A desk stand with a robotic hand on it, 0.4 kg in all, must not slide on a smooth table, and this band is all that touches the table. It is fixed in a groove under the plastic foot, 4.2 mm wide and 1 mm deep; from the foot's centre the groove's outer edge is a half circle of 46.1 mm radius in front, then runs straight back to a rear edge at 43.1 mm, with corners of 27.1 mm radius. Use is indoors, and 150 bands are needed a year.

I cut the band as one closed ring from 2 mm self-adhesive rubber sheet. The shape is flat, so a laser cuts it with no tool, and the adhesive backing fixes it without separate glue.

The ring is 4 mm wide, which leaves 0.1 mm to each wall of the groove. It drops in without stretching and the groove places it. At 2 mm thick it fills the 1 mm groove and stands 1 mm proud, so the foot stays clear of the table.

It follows the whole groove, 92 mm across and 89 mm from front to back. That puts the rubber near the edge of the foot, where it does most against tipping.

The part in OpenSCAD (millimetres):

```openscad
// Grip band.

$fn = 192;

BAND_T = 2;  // the grip band under the foot
BAND_W = 4;
BAND_FRONT = 46;
BAND_BACK = 43;
BAND_CORNER = 27;
eps = 0.01;

module band_outline(inset = 0) {
    r = BAND_FRONT - inset;
    back = BAND_BACK - inset;
    corner = BAND_CORNER - inset;
    hull() {
        intersection() {
            circle(r);
            translate([-r - eps, -r - eps]) square([2 * (r + eps), r + eps]);
        }
        for (x = [-1, 1])
            translate([x * (r - corner), back - corner]) circle(corner);
    }
}

// The grip band follows the foot: round in front, square behind.
module band_plan() {
    difference() {
        band_outline();
        band_outline(BAND_W);
    }
}

module grip_band() {
    linear_extrude(BAND_T) band_plan();
}

grip_band();
```
